- Drives the two facing racks of a gripper, so that both jaws move equally.
- Datum: lower end of the toothed zone, on the axis, Z up.
- Racks: module 0.5, 20 degrees, pitch lines 4.05 mm either side of the axis, from z -0.2 to 4.3.
- Reducer shaft: 4 mm, with a flat 1.5 mm from its axis; it comes from above and ends at z 0.3.
- Ball bearing 686 from z 5.6 to 10.6: bore 6 mm, inner ring 8.2 mm outside. Nothing else of the bearing may be touched.
- The toothed end is lowered through an 11.5 mm hole and into the racks at assembly.
- Torque 0.4 N m, peak 0.85 N m, at up to 100 rpm, reversing.
- One per gripper, 1,500 a year.

Pitch lines 4.05 mm from the axis suit 16 teeth of module 0.5, with a pitch radius of 4 mm and a profile shift of 0.1. The shift is needed: at 20 degrees, fewer than 17 teeth would be undercut. At 0.4 N m each rack gets 50 N.

The part is turned from 16MnCr5, broached for the shaft's flat, hobbed, case-hardened and ground on the bearing seat. The flat carries the torque. Between the 4.03 mm bore and the tooth roots 1.4 mm of steel remains.

A collar 1 mm long spaces the bearing from the teeth. At 6.7 mm across it touches only the inner ring, and it lies below the 6.85 mm root circle, so the hob passes over it. The hub above is 6.005 mm for a light press fit. The tooth tips are chamfered at the lower end to slip between the racks; at 9.1 mm across they clear the 11.5 mm hole.

CAD program (FreeCAD, mm):

```python
"""Pinion."""

from math import acos, cos, pi, radians, sin, sqrt, tan

import FreeCAD as App
import Part
from FreeCAD import Vector

LEAD_IN = 0.3
MODULE, TEETH, PRESSURE_ANGLE, SHIFT, BACKLASH = 0.5, 16, 20, 0.1, 0.04
PITCH_R, TOOTH_PITCH = MODULE * TEETH / 2, pi * MODULE
RACK_Y = PITCH_R + SHIFT * MODULE
PINION_TIP = RACK_Y + MODULE
PINION_W, PINION_LEAD_IN, COLLAR_D, COLLAR_H = 4.6, 0.5, 6.7, 1
BEARING_BORE = 6
BEARING_W = 5
HUB_D = BEARING_BORE + 0.005  # k5
SHAFT_D = 4
SHAFT_FLAT = 1.5
SHAFT_PLAY = 0.03


def gear_outline():
    """Involute teeth, the first one on +X."""
    alpha, tip, root = radians(PRESSURE_ANGLE), PINION_TIP, RACK_Y - 1.25 * MODULE
    base = PITCH_R * cos(alpha)

    def half_angle(r):
        pressure = acos(min(base / r, 1))
        return (TOOTH_PITCH / 2 + 2 * SHIFT * MODULE * tan(alpha) - BACKLASH) / (2 * PITCH_R) + tan(alpha) - alpha - tan(pressure) + pressure

    def at(r, angle):
        return Vector(r * cos(angle), r * sin(angle), 0)

    def spline(points):
        curve = Part.BSplineCurve()
        curve.interpolate(points)
        return curve.toShape()

    radii = [base + (tip - base) * (k / 5) ** 1.5 for k in range(6)]
    edges = []
    for k in range(TEETH):
        middle, step = 2 * pi * k / TEETH, 2 * pi / TEETH
        edges.append(spline([at(r, middle - half_angle(r)) for r in radii]))
        edges.append(Part.makeLine(at(tip, middle - half_angle(tip)), at(tip, middle + half_angle(tip))))
        edges.append(spline([at(r, middle + half_angle(r)) for r in reversed(radii)]))
        a, b, fillet_r = middle + half_angle(base), middle + step - half_angle(base), root + 0.3 * MODULE
        edges.append(Part.makeLine(at(base, a), at(fillet_r, a)))
        edges.append(Part.Arc(at(fillet_r, a), at(root, middle + step / 2), at(fillet_r, b)).toShape())
        edges.append(Part.makeLine(at(fillet_r, b), at(base, b)))
    return Part.Face(Part.Wire(edges))


def shaft_section(play=0):
    r, flat = (SHAFT_D + play) / 2, SHAFT_FLAT + play / 2
    y = sqrt(r**2 - flat**2)
    arc = Part.Arc(Vector(flat, y, 0), Vector(-r, 0, 0), Vector(flat, -y, 0)).toShape()
    return Part.Face(Part.Wire([arc, Part.makeLine(Vector(flat, -y, 0), Vector(flat, y, 0))]))


teeth, bore, tip = gear_outline(), shaft_section(SHAFT_PLAY), PINION_TIP
length = PINION_W + COLLAR_H + BEARING_W

pinion = teeth.extrude(Vector(0, 0, PINION_W))

# the teeth's ends are chamfered to slide into the racks
lead_in = Part.makeCone(tip - PINION_LEAD_IN, tip - PINION_LEAD_IN + PINION_W, PINION_W)
lead_in.rotate(Vector(0, 0, 0), Vector(0, 0, 1), 180 / TEETH)  # the cone's seam lies between two teeth
pinion = pinion.common(lead_in)

collar = Part.makeCylinder(COLLAR_D / 2, COLLAR_H, Vector(0, 0, PINION_W))
hub = Part.makeCylinder(HUB_D / 2, COLLAR_H + BEARING_W, Vector(0, 0, PINION_W))
hub = hub.makeChamfer(LEAD_IN, [e for e in hub.Edges if e.CenterOfMass.z > length - 0.01])

pinion = pinion.fuse(collar.fuse(hub)).removeSplitter()
pinion = pinion.cut(bore.extrude(Vector(0, 0, length)))

result = pinion
Part.show(result)
```
